- Seals the combustion gas between cylinder and head of a 159 cc air-cooled engine.
- Below: the rim of an iron liner, flush with the aluminium crankcase round it. Its bore is 65 mm with a 0.3 mm chamfer, its outside 70 mm.
- Above: the head's flat aluminium face, held down by four M8 bolts.
- Round it: a soft gasket with a 70.1 mm hole, 0.91 mm thick as clamped. It seals only oil and must not meet the flame.
- Gas peaks at 3.6 MPa, up to 40 times a second; the head runs at an estimated 205 °C.
- One to an engine, 30,000 a year.

Copper is my choice for this ring: it is soft enough to fill the tool marks of both faces, and the flame does not char it as it would a fibre gasket. It is blanked from soft sheet in one stroke.

- **Outside, 70 mm.** This is the liner's own diameter, so the ring is pressed on iron all the way and not on the softer crankcase. It also drops into the gasket's 70.1 mm hole, which centres it.
- **Bore, 66 mm.** The liner's chamfer ends at 65.6 mm. The ring begins 0.2 mm outside that, lies wholly on the flat rim, and does not stand into the cylinder.
- **Width.** That leaves 2 mm, or 427 mm² in all. So small a face gets a high pressure from the four bolts.
- **Thickness, 0.91 mm.** It equals the clamped gasket. A thinner ring would leave the gas a gap, and a thicker one would keep the head off the gasket.

The model, in CadQuery:

```python
"""Fire ring."""

import cadquery as cq

HEAD_GASKET_T, FIRE_RING = 0.91, (66, 70)  # as clamped; the copper ring seals the gas on the liner's rim, the soft sheet round it the oil

bore, outside = FIRE_RING

result = cq.Workplane("XY").circle(outside / 2).circle(bore / 2).extrude(HEAD_GASKET_T)
```
